- Upper band on a long side of a welded transformer tank. It joins the thin cooling wall to the cover flange and takes the lifting hooks.
- Datum: x 0 at mid-length, z 0 at the top of the cooling fins, y 0 on the tank's inner wall plane.
- The cooling wall, 1.0 or 1.5 mm sheet, and two 2 mm corner angles lap behind it from z 0 to 15.
- The flange, 45 mm wide, lies on it at z 65.
- The end bands are 8 mm thick, stand from x ±434 to ±442, and stop at y 0.
- Two hooks, 12 mm thick, stand on its outer face at x ±408, from z 13 to 65. Each may be pulled up with 5.7 kN, 30 mm out from that face.
- The tank must stay oil-tight outdoors, from -25 to +40 °C.
- Fitters handle the outside.
- Two per transformer, 1,000 a year.

This band has to bring hook loads into a tank whose walls are only 1.0 or 1.5 mm thick. A sawn S235 flat bar, 65 x 8 mm, does that with no forming and welds to all its neighbours.

**Thickness.** A hook's pull gives 5,700 x 30 = 171,000 Nmm on its 52 x 12 mm foot, or 32 MPa at the foot's end. That is 32 x 12 = 380 N for each millimetre of height. Carried in shear on both sides of the hook, it means 380 / (2 x 8) = 24 MPa in the bar. In 1.0 mm wall sheet it would be 190 MPa, over the shear yield of about 136.

**Height.** The 65 mm fills the space from fins to flange. It holds the whole hook foot and leaves 13 mm below it.

**Length.** At 884 mm the bar covers the ends of both end bands, so the corners close flush with square cuts.

The edges round the outer face are broken by 0.25 mm, because hands meet them.

CAD program (OpenSCAD, mm):

```openscad
// Long top strip, drawn lying on its inner face and centred on x and y.
// From the tank's datum, z here is y, and y here runs down from z 32.5, the bar's mid-height.

$fn = 96;

EDGE_BREAK = 0.25; // dressed with a flap disc or a brush
TANK_L = 878;
BAND_H = 65;
PLATE = 5;
BAND_T = 8;
WALL_X = TANK_L / 2 - PLATE;

length = 2 * (WALL_X + BAND_T);

// A rectangle lying on z = 0.
module plate(length, width, thickness) {
    linear_extrude(height = thickness)
        square([length, width], center = true);
}

// The strip, with its top edges chamfered.
hull() {
    plate(length, BAND_H, BAND_T - EDGE_BREAK);
    plate(length - 2 * EDGE_BREAK, BAND_H - 2 * EDGE_BREAK, BAND_T);
}
```
